A caravan window has a domed outer skin, and this part closes it on the cabin side. Positions are from the middle of the outer skin's lower edge, x to the right seen from the cabin, z up.

- It is cemented to a flat land that runs out to x = ±271.6 and from z = 11.4 to 435.6, with corners of about 12.6 mm radius. The air space inside the land reaches x = ±252.
- The vehicle's seal presses on its cabin face round a 488 × 400 mm opening. Two latches near the lower edge hold it there with 60 N each.
- Pins of 7.4 mm pass through at x = −106, −86, 86 and 106, z = 53, and at x = 228, z = 146 and 166.
- The air space must breathe through two bought plugs for a 6 mm hole in 3 mm sheet, with 8.5 mm heads. A stay and its bracket cover x = 200 to 244 up to z = 346.
- −20 to 60 °C; whole window under 2.3 kg.
- 10,000 a year.

Nothing here needs a formed shape, and a flat face is what the seal wants. I rout the part from 3 mm tinted acrylic, the thickness the plugs are made for. It weighs 542 × 423.5 × 3 mm × 1.19 g/cm³ = 0.82 kg. Glass would be twice that.

The outline stays just inside the flat land, 542 mm wide and from z = 12 to 435.5, with 13 mm corners. That gives the cement and the seal as much width as there is, without riding up the outer skin's bends.

The six pin holes are 8 mm, which leaves 0.3 mm all round for tolerance and heat. The two 6 mm vent holes are at x = ±226, z = 357. There they open into the air space, stay inside the seal line, clear the stay's bracket and keep out of the view.

The model, in OpenSCAD:

```openscad
// Inner skin, drawn lying on its cemented face: y here is the brief's z, and z points into the cabin.

$fn = 96;

pane_w = 566;
skin = 3;
inner_edge = 12;
inner_top = 435.5;
inner_r = 13;
pane_hole = 8;  // room for the acrylic to grow round the 7.4 mm pins
vent_x = 226;  // the air gap breathes into the cabin through two plugs
vent_z = 357;
vent_d = 6;
latch_x = 96;
latch_z = 53;
stay_x = 228;
stay_z = 156;
pitch = 20;
screws = [-pitch / 2, pitch / 2];
fixings = [[-latch_x, latch_z, 0], [latch_x, latch_z, 0], [stay_x, stay_z, 90]];  // x, z, angle
vents = [[-vent_x, vent_z], [vent_x, vent_z]];

eps = 0.01;

module outline() {
    offset(r = inner_r)
        translate([-pane_w / 2 + inner_edge + inner_r, inner_edge + inner_r])
            square([pane_w - 2 * (inner_edge + inner_r), inner_top - inner_edge - 2 * inner_r]);
}

module holes() {
    for (f = fixings)
        translate([f[0], f[1], -eps])
            rotate([0, 0, f[2]])
                for (u = screws)
                    translate([u, 0, 0])
                        cylinder(d = pane_hole, h = skin + 2 * eps);
}

module vents() {
    for (v = vents)
        translate([v[0], v[1], -eps])
            cylinder(d = vent_d, h = skin + 2 * eps);
}

difference() {
    linear_extrude(height = skin) outline();
    holes();
    vents();
}
```
